Middle section of a servo housing, between gears above and motor and sensor below. Millimetres from the lower rim's centre, z up.

1. Covers clamp it at z 0 and 13.3; outline 13 × 28. Centre the upper one by its 11 × 26 inside. The lower's tongues, 0.7 tall, reach x ±5.9, y -13.4.
2. Four 1.6 screws: x ±4.8, y ±12.3.
3. Motor: 10 × 12 can, face z 12.4, axis y -5.7, boss 4.0 × 0.7; pinion radius 1.2, to z 14.3.
4. Potentiometer: 8.6 wide, face z 12.4, axis y 6.7, bush 3.0 × 1.6, 1.5 shaft up into the output. Hold down the board at z -2.8.
5. 1.2 pins: y -0.3, foot z 13.0; y -6.6, foot z 14.8.
6. Wheels: radius 4.6 at y -0.3, z 13.4 to 14.3, with a 4.4 hub on top to z 15.05; another, radius 5.1, above z 15.25 at y -6.6. Round their pins both are recessed from below, 2.8 across, to z 14.45 (inside that hub) and 16.1, and rest there on the pin seats. A third, radius 5.1, turns above z 16.9 at y -0.3.
7. Output hub 3.34, y 6.7, foot z 14.75, 25 N sideways. Stop its 2.6 wide lug (radius 2.8 to 5.2, above z 15.2) at ±90°, 0.2 N·m.
8. 100,000 yearly.

One moulding in PBT-GF30 holds both pin seats, the motor's pilot and the output's lower bearing, so their centres don't depend on assembly.

A 0.9 mm deck separates the two rooms. The pin at y -6.6 stands 0.9 mm from the motor's axis, inside the pinion's radius, so it can't start from the deck. A 6 mm hood carries it, with its roof 0.15 mm above the pinion and a side cut away for the first wheel.

The output hub runs in a 3.4 mm bore in a 5.2 mm tower. Beside it a 1.2 mm wall, braced at both ends, meets the lug.

Below the deck, ribs bite 0.03 mm on each side of motor and potentiometer, while 0.02 mm of pilot play sets their centres. The potentiometer's ribs run on past the rim and press on the board.

Lips 1.6 mm tall, with 0.01 mm of play a side, centre the upper cover. A rebate takes the lower cover's tongues.

The part in CadQuery (millimetres):

```python
"""Middle case. Its origin is the lower rim's centre; the Z_ sizes are heights above a floor 6.4 below that rim."""

from math import radians, tan
import cadquery as cq

CASE_W, CASE_L, CASE_R = 13.0, 28.0, 1.0
WALL, ROOM_R = 1.0, 0.6
DRAFT = 0.5
EDGE_R = 0.5
Z_LOWER_SEAM = 6.4
Z_SEAM = 19.7
Y_OUTPUT = 6.7
STAGES = [  # module, pinion teeth, wheel teeth, pressure angle, profile shift, addenda of pinion and wheel, backlash
    (0.2, 9, 45, 20, 0.5, (0.85, 1.0), 0.03),
    (0.35, 8, 28, 20, 0.35, (0.9, 0.85), 0.04),
    (0.35, 8, 28, 20, 0.35, (0.9, 0.85), 0.04),
    (0.5, 8, 20, 22.5, 0.25, (0.9, 0.85), 0.05),
]
CENTRES = [module * (pinion + wheel) / 2 for module, pinion, wheel, *_ in STAGES]
Y_MIDDLE = Y_OUTPUT - CENTRES[3]
Y_FAR = Y_MIDDLE - CENTRES[1]
Y_MOTOR = Y_MIDDLE - CENTRES[0]
COVE_R = 0.3
SEAT_BOSS_D = 2.6
LEAD_IN, ROOT_R = 0.3, 0.3
EDGE_BREAK = 0.1
SCREW_X, SCREW_Y = 4.8, 12.3
SCREW_CLEAR_D = 1.75
POST_R = 1.6
SCREWS = [(x, y) for y in (-SCREW_Y, SCREW_Y) for x in (-SCREW_X, SCREW_X)]
Z_DECK = 18.8  # its underside
LIP_T, LIP_H, LIP_PLAY, LIP_SIDE_L, LIP_END_L = 0.85, 1.6, 0.01, 20.0, 5.0  # the lips centre the top cover before the pins reach it
HOOD_D, Z_HOOD_ROOF, Z_HOOD, Z_FAR_SEAT = 6.0, 20.85, 21.5, 22.45
WHEEL_ROOM_R, SHUT_OFF_DRAFT = 4.72, 3
Z_MIDDLE_SEAT = 20.8
TOWER_D, TOWER_BORE, Z_TOWER_FLOOR, Z_TOWER = 5.2, 3.4, 21.1, 23.1  # the output's lower bearing
STOP_W, STOP_T, STOP_BRACE_L = 10.6, 1.2, 3.0
PARTITION_T, PARTITION_GAP, INNER_RIB_T, MOTOR_RIB_PITCH, Z_MOTOR_POCKET = 0.9, 0.05, 0.8, 4.0, 12.0
POT_RIB_T, POT_RIB_W, POT_RIB_PITCH = 1.1, 1.0, 4.2
PILOT_PLAY, RIB_GRIP = 0.02, 0.03  # the motor's boss and the sensor's bush in their bores; each rib's bite on their sides
BASE_INSET = 0.1
TONGUE_T = 0.5
TONGUE_H = 0.7
TONGUE_PLAY = 0.1
PIN_D = 1.2
PIN_PRESS = 0.01
FUNNEL_ANGLE = 120
Z_MIDDLE_PIN = 19.4
Z_FAR_PIN = 21.2
LUG_W = 2.6
SHAFT_CLEAR_D = 1.7
MOTOR_D = 12.0
MOTOR_FLATS = 10.0
MOTOR_L = 15.0
MOTOR_BOSS_D = 4.0
POT_W = 8.6
POT_BUSH_D = 3.0
POT_BUSH_H = 1.6
BOARD_T = 0.8
BOARD_NIP = 0.02
MOTOR_GAP = 0.2
Z_BOARD = Z_DECK - MOTOR_L - MOTOR_GAP - BOARD_T


def heights_from(origin):
    """Workplanes at heights above the floor, for a piece whose own origin is at that height; way = -1 faces down."""
    return lambda z, way=1: cq.Workplane(cq.Plane((0, 0, z - origin), (way, 0, 0), (0, 0, way)))


def outline(corners):
    """A closed outline through corners given as x, y and the radius that rounds them."""
    wire = cq.Wire.makePolygon([cq.Vector(x, y, 0) for x, y, _ in corners], close=True)
    for x, y, radius in corners:
        if radius:
            wire = wire.fillet2D(radius, [v for v in wire.Vertices() if abs(v.X - x) + abs(v.Y - y) < 1e-4])
    return wire


def drafted(plan, height):
    """A level outline drawn up by height; its walls lean in by the draft angle. plan(inset) gives the outline, drawn in by inset."""
    top = plan(height * tan(radians(DRAFT))).moved(cq.Location((0, 0, height)))
    return cq.Workplane(obj=cq.Solid.makeLoft([plan(0), top], True))


def room(width, y_from, y_to, corner=ROOM_R, inset=0):
    """The plan of a shell's inside, clear of the screw posts."""
    x, y_from, y_to = width / 2 - inset, y_from + inset, y_to - inset
    corner, post = corner - inset, POST_R + inset
    post_x, post_y = SCREW_X - post, SCREW_Y - post
    return outline([
        (post_x, y_from, corner),
        (post_x, -post_y, post),
        (x, -post_y, corner),
        (x, post_y, corner),
        (post_x, post_y, post),
        (post_x, y_to, corner),
        (-post_x, y_to, corner),
        (-post_x, post_y, post),
        (-x, post_y, corner),
        (-x, -post_y, corner),
        (-post_x, -post_y, post),
        (-post_x, y_from, corner),
    ])


def chamber(y_from, y_to, height):
    """A room that is open below, coved under its ceiling."""
    hollow = drafted(lambda inset: room(CASE_W - 2 * WALL, y_from, y_to, inset=inset), height)
    return hollow.faces(">Z").edges().fillet(COVE_R)


def wheel_room(angle):
    """The room that the first wheel takes above the deck; it widens upwards by that angle."""
    height = Z_TOWER - Z_SEAM
    return cq.Solid.makeCone(
        WHEEL_ROOM_R, WHEEL_ROOM_R + height * tan(radians(angle)), height, cq.Vector(0, Y_MIDDLE, Z_SEAM - Z_LOWER_SEAM)
    )


def stop(inset):
    """The plan of the braced wall that stops the output gear's lug."""
    y = Y_OUTPUT - LUG_W / 2 + (Z_TOWER - Z_SEAM) * tan(radians(DRAFT))
    outer, inner = STOP_W / 2 - inset, STOP_W / 2 - STOP_T + inset
    back, front, end = y - inset, y - STOP_T + inset, y - STOP_BRACE_L + inset
    return outline([
        (-outer, end, 0),
        (-inner, end, EDGE_R - inset),
        (-inner, front, EDGE_R + inset),
        (inner, front, EDGE_R + inset),
        (inner, end, EDGE_R - inset),
        (outer, end, 0),
        (outer, back, 0),
        (-outer, back, 0),
    ])


def tower_and_stop():
    """The tower in which the output gear's hub runs, and the braced wall that stops its lug; both are relieved for the first wheel."""
    height = Z_TOWER - Z_SEAM
    return (
        at(Z_SEAM).moveTo(0, Y_OUTPUT).circle(TOWER_D / 2).extrude(height, taper=DRAFT)
        .union(drafted(stop, height).translate((0, 0, Z_SEAM - Z_LOWER_SEAM)))
        .cut(wheel_room(DRAFT))
    )


at = heights_from(Z_LOWER_SEAM)
height, inner_w, inner_y = Z_SEAM - Z_LOWER_SEAM, CASE_W - 2 * WALL, CASE_L / 2 - WALL
lip_x, lip_y = inner_w / 2 - LIP_PLAY, inner_y - LIP_PLAY

case = (
    cq.Workplane("XY")
    .placeSketch(cq.Sketch().rect(CASE_W, CASE_L).vertices().fillet(CASE_R))
    .extrude(height, taper=DRAFT)
    .cut(chamber(-inner_y, inner_y, Z_DECK - Z_LOWER_SEAM))
)

# the rebate for the bottom cover's tongues
rebate = TONGUE_T - BASE_INSET + TONGUE_PLAY
rebate_plan = room(inner_w + 2 * rebate, -inner_y - rebate, inner_y, corner=ROOT_R)
case = case.cut(cq.Workplane(obj=rebate_plan).toPending().extrude(TONGUE_H + TONGUE_PLAY))

# the motor's pocket: a partition, and ribs that grip the can's flats over its last few millimetres
case = case.union(
    at(Z_DECK, -1)
    .moveTo(0, Y_MOTOR + MOTOR_D / 2 + PARTITION_GAP + PARTITION_T / 2)
    .rect(inner_w + WALL, PARTITION_T)
    .extrude(Z_DECK - Z_MOTOR_POCKET, taper=DRAFT)
)
case = case.union(
    at(Z_DECK, -1)
    .center(0, Y_MOTOR)
    .rarray(MOTOR_FLATS - 2 * RIB_GRIP + WALL, MOTOR_RIB_PITCH, 2, 2)
    .rect(WALL, INNER_RIB_T)
    .extrude(Z_DECK - Z_MOTOR_POCKET, taper=DRAFT)
)

# ribs that guide, grip and clock the potentiometer; they run on past the rim, and their feet hold the board down
case = case.union(
    at(Z_DECK, -1)
    .center(0, Y_OUTPUT)
    .rarray(POT_W - 2 * RIB_GRIP + POT_RIB_W, POT_RIB_PITCH, 2, 2)
    .rect(POT_RIB_W, POT_RIB_T)
    .extrude(Z_DECK - Z_BOARD - BOARD_T + BOARD_NIP, taper=DRAFT)
)
case = case.union(
    at(Z_DECK, -1)
    .center(0, Y_OUTPUT)
    .rarray(inner_w - WALL / 2, POT_RIB_PITCH, 2, 2)
    .rect(WALL, POT_RIB_T)
    .extrude(Z_DECK - Z_LOWER_SEAM - TONGUE_H - TONGUE_PLAY, taper=DRAFT)
)

# the hood that carries the far pin over the motor pinion
case = (
    case
    .union(at(Z_SEAM).moveTo(0, Y_MOTOR).circle(HOOD_D / 2).extrude(Z_HOOD - Z_SEAM, taper=2 * DRAFT))
    .union(at(Z_HOOD).moveTo(0, Y_FAR).circle(SEAT_BOSS_D / 2).extrude(Z_FAR_SEAT - Z_HOOD))
    .cut(wheel_room(SHUT_OFF_DRAFT))
    .cut(at(Z_DECK).moveTo(0, Y_MOTOR).circle((MOTOR_BOSS_D + PILOT_PLAY) / 2).extrude(Z_HOOD_ROOF - Z_DECK))
    .cut(at(Z_DECK).moveTo(0, Y_MOTOR).circle(MOTOR_BOSS_D / 2 + LEAD_IN).extrude(LEAD_IN, taper=FUNNEL_ANGLE / 2))
    .union(at(Z_SEAM).moveTo(0, Y_MIDDLE).circle(SEAT_BOSS_D / 2).extrude(Z_MIDDLE_SEAT - Z_SEAM))
)

# lips that locate the top cover
lips = (
    at(Z_SEAM)
    .pushPoints([(-lip_x + LIP_T / 2, 0), (lip_x - LIP_T / 2, 0)])
    .rect(LIP_T, LIP_SIDE_L)
    .pushPoints([(0, -lip_y + LIP_T / 2), (0, lip_y - LIP_T / 2)])
    .rect(LIP_END_L, LIP_T)
    .extrude(LIP_H, taper=DRAFT)
    .cut(wheel_room(DRAFT))
)
case = case.union(lips)
crests = [
    e for e in case.edges().vals()
    if abs(e.Center().z - height - LIP_H) < 1e-4
    and e.Length() > LIP_T
    and (abs(e.Center().x) > lip_x - LIP_T / 4 or abs(e.Center().y) > lip_y - LIP_T / 4)
]
case = case.newObject(crests).chamfer(LEAD_IN)

# the output's lower bearing and its stops; under them the potentiometer's pilot
case = case.union(tower_and_stop())
case = (
    case.copyWorkplane(at(Z_TOWER))
    .pushPoints([(0, Y_OUTPUT)])
    .cskHole(TOWER_BORE, TOWER_BORE + 2 * LEAD_IN, 90, Z_TOWER - Z_TOWER_FLOOR)
)
case = (
    case.copyWorkplane(at(Z_DECK, -1))
    .pushPoints([(0, Y_OUTPUT)])
    .cskHole(POT_BUSH_D + PILOT_PLAY, POT_BUSH_D + 2 * LEAD_IN, 90, POT_BUSH_H + EDGE_BREAK)
)
case = case.copyWorkplane(at(Z_DECK, -1)).pushPoints([(0, Y_OUTPUT)]).hole(SHAFT_CLEAR_D, Z_TOWER - Z_DECK)
for y, mouth, end in ((Y_FAR, Z_FAR_SEAT, Z_FAR_PIN), (Y_MIDDLE, Z_MIDDLE_SEAT, Z_MIDDLE_PIN)):
    case = (
        case.copyWorkplane(at(mouth))
        .pushPoints([(0, y)])
        .cskHole(PIN_D - PIN_PRESS, PIN_D + 2 * LEAD_IN, FUNNEL_ANGLE, mouth - end)
    )

# screw holes, cored from both ends
for z, way in ((Z_LOWER_SEAM, 1), (Z_SEAM, -1)):
    case = case.cut(
        at(z, way)
        .pushPoints(SCREWS)
        .circle(SCREW_CLEAR_D / 2 + height / 2 * tan(radians(DRAFT)))
        .extrude(height / 2, taper=DRAFT)
    )

result = case
```
